Between the two inner webs of a cart's frame, 632 mm apart, one beam must carry the deck, close the battery well and take the drive's reaction. Measure from its top middle, under the deck.

On the well side, two hatch supports bring 4.9 kN each at x ±153, close under the deck. The battery cradle hangs on the same side, its underside 277 mm down, with about 0.5 kN.

On the drive side, a pair of bracket plates at x 265, 219 down, with roots 70 mm high, takes the gearbox's reaction: 3.3 kN up or down, 41 mm out from the beam. The outer bracket ends at x 287.5.

Three cable saddles with M4 screws sit at x 200, -60 and -240, 62 down. The deck's welds to the webs must run past the beam's ends. Indoors, painted frame. 60 a year.

I make it one upright plate, laser-cut from 8 mm S235 and welded to deck and webs. A tube would take length from the battery well for strength that isn't needed.

The cradle sets the depth of 277 mm, and that makes bending easy: 4.9 kN x 163 mm = 0.8 kN m, over 8 x 277² / 6 = 102 cm³, is 8 MPa.

The drive's reaction acts across the plate. Its 3.3 kN at 41 mm gives 135 N m, a couple of about 1.9 kN at the top and bottom of the bracket roots. The outer bracket stands less than 30 mm from the web, which takes most of the vertical force.

The upper corners are cut off by 12 mm so that the long welds between deck and webs pass without a break. The saddles' M4 threads are tapped straight into the plate, so no nuts are needed in the battery well.

CAD program (CadQuery, mm):

```python
"""Rear cross beam."""

import cadquery as cq

RAIL_H = 94
PLATE = 6
DECK_Z = RAIL_H + 350
UNDER = DECK_Z - PLATE
SKIRT = 287
SKIRT_CHAMFER = 10
BEAM_X = 322
WEB_H = SKIRT - SKIRT_CHAMFER
BAY_X = BEAM_X - PLATE
CROSS_T = 8
SCALLOP = 12
BEAM_CLIP_X, BEAM_CLIP_Z = (200, -60, -240), 376
REAR_BEAM_TAPS = [(x, BEAM_CLIP_Z - UNDER) for x in BEAM_CLIP_X]
taps = REAR_BEAM_TAPS

beam = (
    cq.Workplane("XY")
    .box(2 * BAY_X, WEB_H, CROSS_T, centered=(True, False, False))
    .translate((0, -WEB_H, 0))
    .edges("|Z and >Y")
    .chamfer(SCALLOP)
    .faces(">Z")
    .workplane(origin=(0, 0, 0))
    .pushPoints(taps)
    .hole(4)  # M4
)

result = beam
```
